A pool robot's left belt drive needs a cover that also carries the axles' outer ends. Datum: x outward from the robot's middle, y from midway between the axles, z from the pool floor.
- Base wall at x 137. Flush outline: y 0, ±30, ±72, ±125, ±143 at z 158, 163, 169, 141, 137, then sloping to ±170 at z 52.
- Base's bosses for 4.2 mm screws, faces at x 160: y ±46, z 130; y ±92, z 77.
- Axle bushes, 21.08 mm, key 2.7 x 1 mm pointing down, flanges against x 168.8: y ±140, z 37; 100 N each.
- Fixed roller pins, 8 mm, ending at x 172.5: y ±52, z 62.5; y 0, z 72.
- Belt at x 144 to 164, running out below; its lugs top out at z 100.4.
- Cable plug, 15.5 mm, passes at y 0, z 128.
- Wheels, 72 mm, from x 179 to 206.
- Chlorinated water, knocks. 30,000 a year.

A deep, stepped shell with many seats on its inside suits one ABS moulding, open toward the robot so that the bush seats, pin bores and ribs all draw the same way. Walls are 4 mm. Below z 52 the inner part is cut away for the belt, while the outer plate reaches down to z 17 round the axles.

The bushes press into keyed seats with 0.08 mm interference. The three pin bores narrow from 8.3 mm at the mouth to 8.1 mm, so the fixed pins guide the panel on before any screw goes in. Each screw sits in a well with a 3 mm floor on the base's boss, its head out of harm's way.

A 3 mm shelf lies just under 1 mm above the belt's lugs and stops a slack belt from lifting. Four 2.8 mm ribs rise from it and stiffen the hollow top. The cable gets a 16 mm hole, so a straight pull on it doesn't load the panel. The outside steps out between the wheels and stays inside their outer faces. Crease, gills and chevrons are ornament.

CAD program (build123d, mm):

```python
"""Left panel."""

import math
from functools import cache
from build123d import *

SHELL = 4
WALL = 3
DRAFT, SLIM = 1, 0.6  # degrees; SLIM on deep walls, ribs and bores
SIDES = (-1, 1)
CUT, KEEP = Mode.SUBTRACT, Mode.INTERSECT
SCREW = {2.9: (2.3, 3.3, 6.4), 3.5: (2.8, 3.9, 8), 4.2: (3.4, 4.6, 9.5), 4.8: (3.8, 5.2, 11)}
AXLE_Y, AXLE_Z = 140, 37
SIDE_X = 137
FLOOR_Z, RIM_Z, BUMPER_Z = 17, 137, 68
RIM_Y, BUMPER_Y = 143, 165
BUMPER_LEAN = (BUMPER_Y - RIM_Y) / (RIM_Z - BUMPER_Z)
WAVE = [(0, 158), (30, 163), (72, 169), (125, 141)]  # top edge of the flanks: valley, turn, crest, foot
PANEL_SCREWS = [(s * y, z) for s in SIDES for y, z in ((46, 130), (92, 77))]
PANEL_SEAT_X = 160
PANEL_X = (173, 178, 184, 191)  # faces of plate, field, fender and skirt
PANEL_LIP_Z, ARCH_R = 52, 40
FIELD = [(0, 143), (30, 148), (74, 155), (137, 125)]
FENDER = [(66, 60), (86, 92), (112, 108), (147, 107)]
SKIRT = [(92, 27), (70, 52)]
CHEVRON = [(-15, 8), (4, 7), (20, 0), (4, -7), (-15, -8), (-7, 0)]
SHELF_Z, PANEL_RIBS_Y = 102.5, (72, 104)
OVAL, CREASE_Z, GILLS_Z = (46, 17), 119, (66, 71, 83, 88)
BELT_X = (144, 164)
DRIVE_Z = 72
IDLER_Y = 52
IDLER_Z = 62.5
IDLER_PIN = 8
JOURNAL_D, BUSH_WALL, BUSH_LONG, BUSH_X, BUSH_KEY = 17, 2, 5, (139, 168.8), (3, 1.2)
PRESS, BUSH_PLAY = 0.08, 0.22  # the bushes are pressed into this panel; the play is for bushes in the base, and isn't used here
BOX_X = (-102, 118)
CABLE_Z = 129
CABLE_END_D = 15.5


def lean(height, draft=SLIM):
    return height * math.tan(math.radians(draft))


def both(half):
    """A half outline and its mirror image, as one run of points."""
    return [(-u, v) for u, v in half[::-1] if u] + list(half)


def flip(point):
    return -point[0], point[1]


def polar(r, angle):
    return r * math.cos(math.radians(angle)), r * math.sin(math.radians(angle))


def figure(points, radius=0):
    """A flat face through the points; a pair of points in a list is an arc through the first to the second."""
    at, edges = points[0], []
    for step in [*points[1:], points[0]]:
        to = step[1] if isinstance(step, list) else step
        if to != at:
            edges.append(Edge.make_three_point_arc(at, step[0], to) if isinstance(step, list) else Edge.make_line(at, to))
        at = to
    face = Face(Wire(edges))
    face = face if face.normal_at().Z > 0 else Face(Wire([e.reversed() for e in edges[::-1]]))
    return face.fillet_2d(radius, face.vertices()) if radius else face


def oblong(us, vs, radius=0):
    return figure([(us[0], vs[0]), (us[1], vs[0]), (us[1], vs[1]), (us[0], vs[1])], radius)


def oval(size, at=(0, 0), angle=0):
    return Pos(*at) * Rot(0, 0, angle) * Face(Wire([Edge.make_ellipse(size[0] / 2, size[1] / 2, start_angle=a, end_angle=a + 90) for a in range(0, 360, 90)]))


def grown(face, by):
    """An outline of lines and arcs moved outward, edge for edge."""
    corners = face.outer_wire().order_edges()
    ends = [(e.position_at(0), e.position_at(0.5), e.position_at(1), e) for e in corners]
    turn = math.copysign(1, sum(a.cross(m).Z + m.cross(b).Z for a, m, b, _ in ends))
    out = lambda edge, t: edge.tangent_at(t).cross(Vector(0, 0, turn))
    mitre = lambda m, n: (m + n) * (by / (1 + m.dot(n)))
    moved = [tuple(a + mitre(out(corners[k - 1], 1), out(e, 0)))[:2] for k, (a, _, _, e) in enumerate(ends)]
    steps = [to if e.geom_type == GeomType.LINE else [tuple(m + out(e, 0.5) * by)[:2], to] for (_, m, _, e), to in zip(ends, moved[1:] + moved[:1])]
    return figure([moved[0], *steps])


def prism(face, axis, start, end, draft=0, to=None):
    """The face drawn out along an axis, narrowing by the draft or blending into a second face. Across X the face is (y, z), across Y (x, z)."""
    place = {"X": lambda v: Plane.YZ.offset(v), "Y": lambda v: Plane.XZ.offset(-v), "Z": lambda v: Plane.XY.offset(v)}[axis]
    if not draft and to is None:
        return Solid.extrude(place(start).location * face, place(end).origin - place(start).origin)
    to = to or grown(face, -lean(abs(end - start), draft))
    return Solid.make_loft([(place(v).location * f).outer_wire() for v, f in ((start, face), (end, to))], ruled=True)


def block(us, vs, axis, start, end, draft=0, radius=0):
    """A drafted pad, rib or pocket with a rectangular root."""
    (u0, u1), (v0, v1), k = sorted(us), sorted(vs), lean(abs(end - start), draft)
    tip = oblong((u0 + k, u1 - k), (v0 + k, v1 - k), radius and radius - k) if draft else None
    return prism(oblong((u0, u1), (v0, v1), radius), axis, start, end, to=tip)


def peg(d, at, axis, start, end, draft=0):
    """A boss, pin or hole, d across at its start."""
    point = lambda v: Vector({"X": (v, *at), "Y": (at[0], v, at[1]), "Z": (*at, v)}[axis])
    plane, long = Plane(point(start), z_dir=point(end) - point(start)), abs(end - start)
    return Solid.make_cone(d / 2, d / 2 - lean(long, draft), long, plane) if draft else Solid.make_cylinder(d / 2, long, plane)


def lead_in(d, at, axis, mouth, inward, size=0.6):
    """The chamfer at the mouth of a hole, which runs inward (1 or -1) along the axis."""
    return peg(d + 2 * size + 0.4, at, axis, mouth - 0.2 * inward, mouth + (size + 0.1) * inward, 45)


def common(a, b):
    with BuildPart() as shared:
        add(a)
        add(b, mode=KEEP)
    return shared.part


def bumper_y(z):
    return RIM_Y + (RIM_Z - z) * BUMPER_LEAN


def wavy(wave, drop=0):
    """A wavy top edge from rear to front, as three arcs."""
    valley, turn, crest, foot = [(y, z - drop) for y, z in wave]
    return [foot, [crest, turn], [valley, flip(turn)], [flip(crest), flip(foot)]]


def flank(low):
    """The robot seen from the side: the wavy top over the given rear corner points."""
    return figure([*both(low), (RIM_Y, RIM_Z), *wavy(WAVE), (-RIM_Y, RIM_Z)])


def idler_places(side):
    """Where the belt's rollers (idlers) stand: two at side 1, and at side -1 a third midway between them."""
    return [(s * IDLER_Y, IDLER_Z) for s in SIDES] + [(0, DRIVE_Z)] * (side < 0)


def bush_seat(at, journal=JOURNAL_D, play=BUSH_PLAY):
    """A round seat with a keyway below, seen from the side."""
    (wide, high), r = BUSH_KEY, journal / 2 + BUSH_WALL
    return (Pos(*at) * (Face(Wire.make_circle(r + (PRESS + play) / 2)) + oblong((-wide / 2, wide / 2), (-r - high, 0)))).face()


def cable_z(x):
    """The cable's plug stands square on a drafted wall inside the robot, and so falls a little outward."""
    return CABLE_Z - lean(x + BOX_X[0])


def arch_edge(angle):
    y, z = polar(ARCH_R, angle)
    return AXLE_Y + y, AXLE_Z + z


def fender_outline():
    """The band over both wheel arches and the sill between them."""
    low, mid, high = arch_edge(205), arch_edge(135), arch_edge(64)
    return figure([flip(high), [flip(mid), flip(low)], low, [mid, high], *both(FENDER)[::-1]])


@cache
def panel_skin(inset):
    """The stepped outside of the panel, or with an inset the room in it."""
    plate, field, fender, skirt = PANEL_X
    lip = (bumper_y(PANEL_LIP_Z), PANEL_LIP_Z)
    field_outline = figure([*both([(55, 40), (104, 94), (140, 94)]), *wavy(FIELD)])
    with BuildPart() as skin:
        side, edge = flank([(lip[0], -20), lip]), plate - 4 - 0.4 * inset
        add(prism(grown(side, -inset), "X", SIDE_X + 0.3 - inset, edge, to=grown(side, -inset - 0.6)))
        add(prism(grown(side, -inset - 0.6), "X", edge, plate - inset, to=grown(side, -3.6 - 0.55 * inset)))
        for face, root, top, slope in ((field_outline, plate, field, 25), (fender_outline(), plate, fender, 20), (figure(both(SKIRT)), fender, skirt, 25)):
            at = lambda x: grown(face, -lean(x - root, slope) - inset / math.cos(math.radians(slope)))
            add(prism(at(root - inset - 0.5), "X", root - inset - 0.5, top - inset, to=at(top - inset)))
    return skin.part


def panel_edge():
    """The panel is open underneath, where the belt runs out; its plate reaches down round the axles."""
    with BuildPart() as edge:
        add(block((-200, 200), (-30, PANEL_LIP_Z), "X", SIDE_X - 5, PANEL_X[0] - SHELL - 0.01))
        add(prism(figure(both([(AXLE_Y + 10, FLOOR_Z), (AXLE_Y + 20, 30), (AXLE_Y + 24, PANEL_LIP_Z), (200, PANEL_LIP_Z), (200, -30)])), "X", SIDE_X - 5, PANEL_X[-1]))
    return edge.part


def bush_boss(at, end, draft=3):
    return peg(JOURNAL_D + 2 * BUSH_WALL + 5.6, at, "X", BUSH_X[1], end, draft)


def bush_bore(at, end):
    return prism(bush_seat(at, play=-PRESS), "X", BUSH_X[1] - 1, end) + lead_in(JOURNAL_D + 2 * BUSH_WALL, at, "X", BUSH_X[1], 1)


def pin_boss(at):
    return peg(IDLER_PIN + 5.8, at, "X", PANEL_X[1] - 1, BELT_X[1] + 1.3, DRAFT)


def pin_bore(at):
    """The idler pins, which stand fast in the base, pilot the panel by these."""
    return peg(IDLER_PIN + 0.3, at, "X", BELT_X[1], PANEL_X[1] - SHELL, SLIM) + lead_in(IDLER_PIN + 0.3, at, "X", BELT_X[1] + 1.3, 1, 1)


@cache
def side_panel():
    clear = SCREW[4.2][1]
    plate, field, fender, skirt = PANEL_X
    axles, pins = [(y, AXLE_Z) for y in (-AXLE_Y, AXLE_Y)], idler_places(1)
    (upper_y, upper_z), (lower_y, lower_z) = PANEL_SCREWS[2:]
    with BuildPart() as panel:
        add(panel_skin(0))
        add([panel_skin(SHELL), panel_edge()], mode=CUT)
        # bearing seats, outer seats of the idler pins, screw wells
        add([*(bush_boss(at, BUSH_X[1] + BUSH_LONG) for at in axles), *(pin_boss(at) for at in pins),
             *(peg(14.6, (y, z), "X", (fender if z == lower_z else field) - 1, PANEL_SEAT_X, DRAFT) for y, z in PANEL_SCREWS)])
        # a shelf 0.9 over the belt's lugs stops a slack belt from lifting off the middle roller
        add(common(block((-BUMPER_Y, BUMPER_Y), (SHELF_Z - WALL / 2, SHELF_Z + WALL / 2), "X", fender - 1, SIDE_X + 2, SLIM), panel_skin(SHELL / 2)))
        # ornament: a crease, gills by the wheels, an oval between two chevrons
        add([prism(figure([(-130, CREASE_Z), (0, CREASE_Z - 1.2), (130, CREASE_Z), (0, CREASE_Z + 1.2)]), "X", field - 1, field + 0.8),
             *(block([s * (lower_y + u + 0.5 * (z - lower_z)) for u in (-9, 8)], (z - 1.1, z + 1.1), "X", fender - 1, fender + 1.5, 0, 1) for z in GILLS_Z for s in SIDES)])
        add([prism(oval(OVAL, (0, cable_z(field))), "X", field - 1, field + 1),
             *(prism(figure([(s * (upper_y + u), upper_z + v) for u, v in CHEVRON]), "X", field - 1, field + 1) for s in SIDES)], mode=CUT)
        add([*(bush_bore(at, field) for at in axles), *(pin_bore(at) for at in pins),
             *(peg(9, at, "X", PANEL_SEAT_X + WALL, skirt, -DRAFT) for at in PANEL_SCREWS),
             *(peg(clear, at, "X", PANEL_SEAT_X - 1, plate) for at in PANEL_SCREWS)], mode=CUT)
    return panel.part


@cache
def make_left_panel():
    """With the cable's hole; inside, the third idler's seat and ribs from the shelf to the top."""
    at, field = (0, DRIVE_Z), PANEL_X[1]
    with BuildPart() as panel:
        add(side_panel())
        add([common(block((s * y - 1.4, s * y + 1.4), (SHELF_Z, 180), "X", field - 1, SIDE_X + 2.5, SLIM), panel_skin(SHELL / 2)) for s in SIDES for y in PANEL_RIBS_Y])
        add(pin_boss(at))
        add([pin_bore(at), peg(CABLE_END_D + 0.5, (0, cable_z(field)), "X", PANEL_X[0], PANEL_X[-1])], mode=CUT)
    return panel.part


result = make_left_panel()
```
